Two beams tie the track frames of a 2.5 t crawler to its chassis, and this is that beam. It crosses the chassis at right angles, through both of its 10 mm side plates, whose outer faces lie 130 mm either side of the centreline. It ends square against the track frames' inner plates, 185 mm either side. Each of these plates has a 10.5 mm vent hole at the beam's axis. The chassis floor lies 51 mm below the beam's axis.

Over a kerb the whole machine, 24 kN, can come on one end of one beam, acting at the track's middle, 280 mm from the centreline. At each end of the rear beam a 50 mm wide steel hoop that guards the travel motor there also has to be joined to the back and the underside. We need 120 a year.

The load bends the beam where it leaves the chassis: 24 kN × (280 − 130) mm = 3.6 kNm. It also twists it whenever a track frame pitches, so I want a closed section. Square hollow section in S355, 80 × 80 × 6 mm, has a section modulus of about 37 cm³, which gives 97 MPa. That leaves plenty for jolts and for the welds.

Square rather than round, because the rear beam needs flat faces at its back and underside for the hoops, and because a square window in the side plates keeps the beam from turning while it is welded. Its underside is 40 mm below the axis, 11 mm clear of the floor.

The length is 370 mm, from one frame plate to the other. Both ends are plain saw cuts that butt on the plates and take a weld all round; the hot air inside leaves by the plates' vent holes. Nothing is drilled or machined, so each beam is one length of stock cut twice.

The part in build123d (millimetres):

```python
"""Cross tube."""

from build123d import *

CROSS_TUBE = 80
CROSS_WALL = 6
TRACK_Y = 280
FRAME_GAP = 160
FRAME_INNER_T = 15

with BuildPart() as part:
    with BuildSketch():
        RectangleRounded(CROSS_TUBE, CROSS_TUBE, 2 * CROSS_WALL)
        RectangleRounded(CROSS_TUBE - 2 * CROSS_WALL, CROSS_TUBE - 2 * CROSS_WALL, CROSS_WALL, mode=Mode.SUBTRACT)
    extrude(amount=TRACK_Y - FRAME_GAP / 2 - FRAME_INNER_T, both=True)

result = part.part
```
